- Keeps the mains cord of a hand-held polisher from kinking where it leaves the rear of the handle.
- Cord: 7 mm across, round.
- Handle: two halves that close round the part. Its 14.5 mm hole runs to the handle's end. Measured back from the datum, the front of a groove in that hole:
  - groove 3.4 mm long, with 20 mm across free in it;
  - handle's end at 14.2 mm.
- A separate clamp in front takes any pull on the cord. This part sees only bending, over and over, in every direction.
- Garage use at 5 to 40 °C, with oil, dust and daylight.
- The whole tool may be 530 mm long and measures 469 mm to the handle's end.
- 60,000 a year.

Repeated bending, oil and daylight suit chloroprene rubber, moulded as one plain round piece.

A flange 17.5 mm across and 2.8 mm thick drops into the groove with 0.3 mm of play on each side. The closing handle halves trap it, so it needs no fastener. The body fills the 14.5 mm hole, and the 7 mm bore fits the cord without play.

The tail stands 11 mm out of the handle and narrows slightly, to 13.5 mm, before its bevelled end. The wall falls from 3.75 to 3.25 mm, so the rubber gets a little softer towards the tip.

The short tail is a trade-off. It is cheap and does not catch, but it spreads the bend over little length. A flexing test must show whether it is enough. If not, there is about 50 mm of room for a longer one.

The part in OpenSCAD (millimetres):

```openscad
// Cord sleeve. Z points back along the cord; its zero lies 0.2 mm behind the front of the handle's groove.

$fn = 96;

CORD_D = 7;
SLEEVE_D = 14.5;
SLEEVE_X = 365;
SLEEVE_END = 390;

r = SLEEVE_D / 2;
length = SLEEVE_END - SLEEVE_X;

module sleeve() {
    rotate_extrude()
        polygon([
            [CORD_D / 2, -2.5],
            [r - 0.2, -2.5],
            [r, 0.1],
            [r + 1.5, 0.1],
            [r + 1.5, 2.9],
            [r, 2.9],
            [r - 0.1, 15],
            [r - 0.5, length - 0.6],
            [r - 1.1, length],
            [CORD_D / 2, length],
        ]);
}

sleeve();
```
